- Limits how far the tilt shaft of a robot's camera head can turn, so the cables inside it aren't wrung.
- Shaft: 20 mm outside, 12 mm bore. It has a round seat for a screw's tip, 5.1 mm across and 2.5 mm deep.
- Fixed stops: two M6 socket heads, 10 mm across and 6 mm high, on the side plate next to this part. Their centres are 22.5 mm from the shaft's axis.
- Travel: 95° either way, counted at contact with a striker 8.5 mm wide.
- Load: the drive's clutch slips at about 5.6 N m, or 280 N at a 20 mm radius.
- Dry, inside a sealed head.
- 100 a year.

A set screw gripping by friction could creep under repeated knocks. I let one M5 x 10 socket screw do both jobs: its tip sits in the shaft's seat, and its 8.5 mm head is the striker. The collar only has to hold that screw square.

It is a plain ring of 303 stainless, which turns well and needs no coating. The stop heads begin 17.5 mm from the axis, so a 34 mm outside diameter passes inside them with 0.5 mm to spare. That leaves a 7 mm wall, all of it tapped, to support the screw against the 280 N.

The ring is 9 mm wide, just more than the screw's head, with 2 mm of metal on each side of the thread. It is turned and bored from tube, and the single radial hole is tapped in a jig.

The model, in build123d:

```python
"""Stop collar. Its screw's tip sits in the tilt shaft, and the screw's head meets the stops."""

from build123d import *

HEAD_BEARING = (20, 32, 7)
STOP_COLLAR = (34, 9)
DOWN = (Align.CENTER, Align.CENTER, Align.MAX)


def drill(d, depth, *places):
    """Holes down from the places."""
    with Locations(*places):
        Cylinder(d / 2, depth, align=DOWN, mode=Mode.SUBTRACT)


def profile(outside, inside=(), edge=0.5, rim=None, ends=()):
    """Half the section of a turned piece as (radius, z), from steps (diameter, up to z) that start at z = 0. Its outer corners are chamfered by edge; with rim, those of its largest diameter by that.
    ends: {diameter: (deep, long)} for a step that ends in a chamfer of its own."""
    def stairs(steps):
        return [(d / 2, z) for (d, end), (_, start) in zip(steps, [(0, 0), *steps]) for z in (start, end)]
    corners = [Vector(p) for p in stairs(outside) + stairs(inside or [(0, outside[-1][1])])[::-1]]
    points = []
    for a, b, c in zip(corners[-1:] + corners, corners, corners[1:] + corners[:1]):
        size = min(rim if rim and 2 * b.X == max(outside)[0] else edge, (b - a).length, (c - b).length)
        if 2 * b.X in ends and c.X < b.X:
            deep, long = ends[2 * b.X]
            points += [b - Vector(0, long), b - Vector(deep, 0)]
        elif b.X > 0 and (b - a).cross(c - b).Z > 0 and size >= 0.3:
            points += [b - (b - a).normalized() * size, b + (c - b).normalized() * size]
        else:
            points.append(b)
    return list(dict.fromkeys((round(p.X, 3), round(p.Y, 3)) for p in points))


def half_section(points):
    """A face to revolve about z."""
    return Plane.XZ * Face(Wire.make_polygon(points))


def spacer_profile(outside, bore, length):
    return profile([(outside, length)], [(bore, length)], 0.3)


STOP_RING, STOP_TAP = spacer_profile(STOP_COLLAR[0], HEAD_BEARING[0], STOP_COLLAR[1]), Pos(-STOP_COLLAR[0] / 2, 0, STOP_COLLAR[1] / 2) * Rot(0, -90, 0)

with BuildPart() as collar:
    revolve(half_section(STOP_RING), Axis.Z)
    drill(5, STOP_COLLAR[0] / 4, STOP_TAP)

result = collar.part
```
